- Carries 100 A from the line connection to the upper contact of an outdoor fuse cutout.
- Datum: the M8 bolt that clamps it flat on the contact. The contact's base and the saddle under it reach 15 mm either side of the bolt.
- An M10 line stud stands 50 mm from the datum. Round it, a lipped plate 26 mm long clamps a lug or bare conductor to the underside; its lips are 34 mm apart.
- A 2 mm steel pad is bolted on top and takes the bending from the line.
- Outdoors, in sun and salt air.
- 50,000 a year.

With steel above to take the bending, this piece only has to conduct and lie flat, so it is a plain pad of pure copper. It is 30 mm wide, which leaves 2 mm to each lip of the clamp plate, and 2 mm thick.

The full section is 60 mm², or 1.7 A/mm² at 100 A. The tightest place is beside the 11 mm stud hole, where 38 mm² remain and the density is 2.6 A/mm². That is still modest for a bolted joint in open air.

The pad starts flush with the saddle's edge and ends flush with the clamp plate, 78 mm in all, so both joints bear on their full length. It is blanked and pierced from strip in one die, with 2 mm corner radii and no bends.

The model, in OpenSCAD:

```openscad
// Upper terminal. The copper pad; its steel stiffener has the same outline.

$fn = 96;

M8_HOLE = 9;
M10_HOLE = 11;
SADDLE_W = 30;
PAD_T = 2;
PAD_W = 30;
UPPER_STUD = 50;
PLATE_L = 26;
CORNER_R = 2;

module outline() {
    translate([-SADDLE_W / 2, -PAD_W / 2])
        offset(r = CORNER_R)
            offset(delta = -CORNER_R)
                square([UPPER_STUD + (SADDLE_W + PLATE_L) / 2, PAD_W]);
}

linear_extrude(height = PAD_T)
    difference() {
        outline();
        circle(d = M8_HOLE);
        translate([UPPER_STUD, 0])
            circle(d = M10_HOLE);
    }
```
